All the wires for a robot's two legs come down a steel tube at the waist and run on through the aluminium pelvis below it. The wires need protection where they leave the tube.

- Tube: 9 mm bore. Its lower end is the datum.
- Pelvis: a 22 mm bore on the same axis, from 0.5 to 17 mm below the datum. Below that it opens to 41 mm.
- Wires: four supply wires and two screened pairs, in a 7.6 mm bundle. Below the pelvis they turn off sideways.
- The waist turns 135° each way, so the bundle twists and rubs at every stride.
- The wires may touch neither the tube's edge nor the pelvis bore near it.
- The part must stay put under running shocks, without upkeep.
- Quantity: 100 a year.

A twisting bundle wears through on any sharp edge, so it gets a smooth throat a little narrower than the tube. The bore is 8.7 mm against the tube's 9 mm, and closes to about 8.6 mm when the bush is pressed in. That keeps the wires off the steel edge and still leaves 1 mm for the bundle.

The material is acetal, which is slippery and does not cut insulation. At 100 a year the bush is turned from rod; a mould would not pay.

The lower mouth has a 5 mm radius, because the wires lean on it as they turn aside. The upper edge, where they come straight in, needs only 0.5 mm.

The outside is 22.08 mm, pressed into the 22 mm bore up to a collar. A taper over the last millimetre starts it. The 8 mm length below the collar leaves room for the large radius and still gives 7 mm of grip.

The press alone would not keep the bush in place. Acetal slackens under a steady squeeze, and on 22 mm it shrinks 0.0019 mm more than aluminium for each degree of cooling. Once half of the 0.08 mm press is gone, cooling by 21 °C frees the bush, and with nothing under it it would drop and bare the tube's edge. So it has a collar on top, 26 mm across and 0.3 mm thick, which rests on the pelvis's flat top face, 30 mm across. That leaves 0.2 mm free under the tube, and a loose bush can move no further than that.

The part in CadQuery (millimetres):

```python
"""Mouth bush. In the pelvis, under the waist drive's tube: the legs' wires touch only its rounded bore.
Z is up, and zero is the pelvis's top face, on which the collar rests, 0.5 mm below the tube's lower end."""

import cadquery as cq

SLIP = 0.04
MOUTH = 1.3
TUBE = 10
PELVIS_WAY = 22
MOUTH_COLLAR = (26, 0.3)  # diameter and thickness; it holds the bush up if the press slackens

r, mouth = PELVIS_WAY / 2 + SLIP, (TUBE - MOUTH) / 2
collar, top = MOUTH_COLLAR[0] / 2, MOUTH_COLLAR[1]
bush = (
    cq.Workplane("XZ")
    .polyline([(mouth, top), (collar, top), (collar, 0), (r, 0), (r, -7), (r - 0.3, -8), (mouth, -8)])
    .close()
    .revolve(360, (0, 0), (0, 1))
    .faces(">Z").edges(cq.selectors.RadiusNthSelector(0)).fillet(0.5)
    .faces("<Z").edges(cq.selectors.RadiusNthSelector(0)).fillet(5)
)

result = bush
```
